Please design the guide and nut for the adjuster of a pair of locking pliers. Datum: the rear end of the handle's channel, on the screw's axis, with forward positive.

The channel is open below and 11 mm wide inside, with a round back of 5.5 mm radius about the axis from 0 to 42.5. Your part is fixed in there. An M8 x 1.25 screw enters from behind. Its tip works between 2.2 and 32.2 and needs at least 8 mm of thread at every setting. A 4 mm thick strut comes up from below and bears on that tip. Its tail is 7.6 mm deep and carries a cross pin 2 mm thick and 8 mm long. The pin works between 6 and 36, can be drawn forward to 49.5, and must never drop out.

The strut pushes rearward with 4 kN. Stay between 60 ahead and 11 behind. Volume: 50,000 a year.

The strut needs a slot and its pin needs lips, while the screw needs a closed, tapped neck. One tube does all three. I curl it from 2 mm 16MnCr5 strip to 10.8 mm outside, which leaves 0.1 mm all round in the channel for copper braze. The same furnace pass closes the neck's seam. The thread is tapped after brazing, and the joined parts are then case-hardened.

The curled hole is 6.8 mm, the tapping size for M8. From the front it is drilled out to 8.8 mm for a depth of 53 mm, so the 8 mm pin slides freely. The slot spans 63 degrees, or 4.6 mm at the bore: wide enough for the 4 mm strut, too narrow for the pin.

The tube is 64 mm long. It starts 55.5 mm ahead of the datum, 6 mm beyond the pin's furthest reach, and ends 8.5 mm behind. With the screw furthest out, 10 mm of thread still engages: 4,000 / (π × 8 × 10) = 16 MPa over the thread's cylinder.

The model, in OpenSCAD:

```openscad
// Barrel. The origin is its front end, on the screw's axis, 55.5 mm ahead of the datum; +X runs rearward and -Y is down.

$fn = 96;
eps = 0.01;

SHEET = 2;
THREAD = 8;
TAP_DRILL = 6.8;
BARREL_LENGTH = 64;
BORE_D = 8.8;
BORE_DEPTH = 53;
SLOT_ANGLE = 63;
SLOT_LENGTH = 54;
BARREL_R = TAP_DRILL / 2 + SHEET;
BORE_END = BORE_DEPTH + 0.3 * (BORE_D - THREAD);

module barrel() {
    rotate([0, 90, 0])
        rotate_extrude()
            polygon([
                [BARREL_R, 0], [BARREL_R, BARREL_LENGTH], [THREAD / 2, BARREL_LENGTH],
                [THREAD / 2, BORE_END], [BORE_D / 2, BORE_DEPTH], [BORE_D / 2, 0],
            ]);
}

// wedge-shaped slot, open towards -Y
slot_depth = 2 * BARREL_R;
slot_half_width = slot_depth * tan(SLOT_ANGLE / 2);

module slot() {
    translate([-eps, 0, 0])
        rotate([90, 0, 90])
            linear_extrude(SLOT_LENGTH + eps)
                polygon([[0, 0], [-slot_depth, slot_half_width], [-slot_depth, -slot_half_width]]);
}

difference() {
    barrel();
    slot();
}
```
